This is the left wall of each welded section in an indoor switchgear lineup; one design serves all three sections. Six side walls carry 3175 kg. Positions are depth from the door face, then height from the floor, in mm.

- Welded neighbours: posts, from 30 to 1494 deep; roof, underside at 2333.
- Bus bars: two sets of three, 100 high at 125 pitch, 880 to 910 deep, centred at heights 1628.8 and 514. Keep steel 25 mm away. Their support plates bolt on at depth 895, 222 above and below each centre.
- Neutral bars: 1062 to 1127 deep, 230 to 330 high. Ground bar: 1000 to 1006 deep, 99 to 150 high.
- Next section: M6 threads at (150, 400), (150, 2150), (1350, 400), (1350, 1900).
- A transformer's M6 screw emerges at (1119.5, 361).
- End cover: M4 screws at depths 800 and 1170, heights 360 and 1700.

We need 360 a year.

Each wall carries about 530 kg (3175/6). Where two windows lie level, 1220 × 4 mm remain: 5200/4880 = 1.1 MPa, so strength does not set the thickness. The welded posts stiffen the sheet, and 4 mm holds four turns of an M6 thread for the bus supports. One more millimetre would add about 26 kg to each sheet.

The part is flat DC01, laser-cut and tapped, then powder-coated with the welded frame. It is 2333 mm high, so the roof lies on its top edge.

Two 80 × 410 mm windows pass the bus bars, with 25 mm of air in front and behind and 30 mm above and below. A third window, 154 × 260 mm, takes neutral and ground together and leaves 20 mm above the neutral.

Holes of 7 mm pass the joining screws and clear the transformer's screw. The end cover gets four M4 threads. They stay empty in two sections, the price of a single design.

The part in FreeCAD (millimetres):

```python
"""Left side sheet."""

import FreeCAD as App
import Part
from FreeCAD import Vector

HEIGHT = 2337
DEPTH = 1524  # from door face to door face
HOLE_PITCH, FIRST_RAIL = 25.4, 99  # heights are counted in post holes from the lowest front rail
FRAME_T = 4
M4 = 4
M6 = 6
MAIN_CELLS = (21,)
SIDE_Y = 35
BUS_WALL_Y = 1000
BUS_WALL_T = 12
JOINING_SCREWS = [(150, 2150), (150, 400), (1350, 1900), (1350, 400)]
MAIN_FACE = 434  # from the rail below the main breaker up to the breaker's middle
UPPER_STUD = 80
LOWER_STUD = -70
BUS_Y = 880
BUS_T = 30
BUS_RISE = 357.4
BUS_PITCH = 125
NEUTRAL_Z = 280
NEUTRAL_T = 15
NEUTRAL_POST = 50
NEUTRAL_Y = BUS_WALL_Y + BUS_WALL_T + NEUTRAL_POST
INCOMING_Y = NEUTRAL_Y + 50
RING_SCREW = 81


def level(hole):
    return FIRST_RAIL + hole * HOLE_PITCH


MAIN_Z = level(MAIN_CELLS[0]) + MAIN_FACE
BUS_Z = [MAIN_Z + UPPER_STUD + BUS_RISE + k * BUS_PITCH for k in (2, 1, 0)]  # phases A, B, C
TIE_BUS_Z = [MAIN_Z + LOWER_STUD - BUS_RISE - k * BUS_PITCH for k in (0, 1, 2)]
SUPPORT_SCREW, END_COVER_SCREWS = 222, [(y, z) for y in (800, 1170) for z in (360, 1700)]
NEUTRAL_RING_SCREW = [(INCOMING_Y + NEUTRAL_T / 2, NEUTRAL_Z + RING_SCREW)]


def window(w, h, y, z, r):
    box = Part.makeBox(FRAME_T, w, h, Vector(0, y - w / 2, z - h / 2))
    corners = [e for e in box.Edges if e.BoundBox.XLength > FRAME_T / 2]
    return box.makeFillet(r, corners)


def holes(d, spots):
    return [Part.makeCylinder(d / 2, FRAME_T, Vector(0, y, z), Vector(1, 0, 0)) for y, z in spots]


def support_screws(z):
    return [(BUS_Y + BUS_T / 2, z + side * SUPPORT_SCREW) for side in (-1, 1)]


def side_sheet(tapped, clear):
    sheet = Part.makeBox(FRAME_T, DEPTH - 2 * SIDE_Y, HEIGHT - FRAME_T, Vector(0, SIDE_Y, 0))
    cuts = [window(80, 410, BUS_Y + BUS_T / 2, z, 8) for z in (BUS_Z[1], TIE_BUS_Z[1])]  # bus windows
    cuts.append(window(154, 260, BUS_WALL_Y + 75, 220, 4))  # for the neutral and ground bus
    cuts += holes(M6, tapped)
    cuts += holes(7, clear)
    return sheet.cut(cuts)


sheet = side_sheet(support_screws(BUS_Z[1]) + support_screws(TIE_BUS_Z[1]), JOINING_SCREWS + NEUTRAL_RING_SCREW)
sheet = sheet.cut(holes(M4, END_COVER_SCREWS))

result = sheet
Part.show(result)
```
